Please design the wall of the hood round a stack of finger cutters. It keeps hands away from the sides and rear, and leads chips to the extractor. Measure from the spindle's axis and from the top of the hood's floor plate.

The cutters are 160 mm across, run at 49 m/s, and work between 43 and 207 mm high. The spindle's end rises to 264 mm. Boards pass along the front, their ends as near as 65 mm to the axis, so that side stays open. On the left a saw guard stands 93 mm from the axis.

The floor plate is 178 mm wide and ends 107 mm behind the axis. A removable roof closes the top, on four lugs fixed inside the wall. At the rear a dust spigot, 96 mm inside and 100 mm outside, sits 22 mm left of the axis and 106 mm up. Quantity: 150 a year.

The left side decides the width. Between the cutters at 80 mm and the saw guard at 93 mm there are 13 mm. A 3 mm wall with its outside at 89 mm leaves 6 mm to the cutters and 4 mm to the guard. The right side matches, so the hood is 178 mm wide, like its floor.

The side walls end 57 mm in front of the axis, so the boards clear them by 8 mm even at the deepest fingers. The rear wall stands 24 mm behind the cutters, which gives chips room to reach the 96 mm outlet.

At 270 mm high, the wall holds the roof 6 mm above the spindle's end at its top setting.

Sides and rear are one laser-cut strip of S235 with two bends, so no seam lies in the chips' way at the rear corners. It is welded to the floor, the lugs and the spigot, then painted.

The part in OpenSCAD (millimetres):

```openscad
// Hood.

$fn = 96;

HOOD_W = 178;
HOOD_Y = [-57, 107];
HOOD_H = 270;
HOOD_T = 3;
DUST_D = 100;
DUST_WALL = 2;
HOOD_OUTLET = [-22, 106];
eps = 0.01;

// A rectangle from front to back, with its two back corners rounded.
module hood_outline(w, front, back, r) {
    hull() {
        translate([-w / 2, front])
            square([w, back - r - front]);
        for (s = [-1, 1])
            translate([s * (w / 2 - r), back - r])
                circle(r);
    }
}

// Sheet bent with an inside radius of 1.5 thicknesses.
module folded(w, y, t, amount) {
    linear_extrude(amount)
        difference() {
            hood_outline(w, y[0], y[1], 2.5 * t);
            hood_outline(w - 2 * t, y[0] - eps, y[1] - t, 1.5 * t);
        }
}

difference() {
    folded(HOOD_W, HOOD_Y, HOOD_T, HOOD_H);
    translate([HOOD_OUTLET[0], HOOD_Y[1] + eps, HOOD_OUTLET[1]])
        rotate([90, 0, 0])
            cylinder(d = DUST_D - 2 * DUST_WALL, h = HOOD_T + 2 * eps, $fn = 192);
}
```
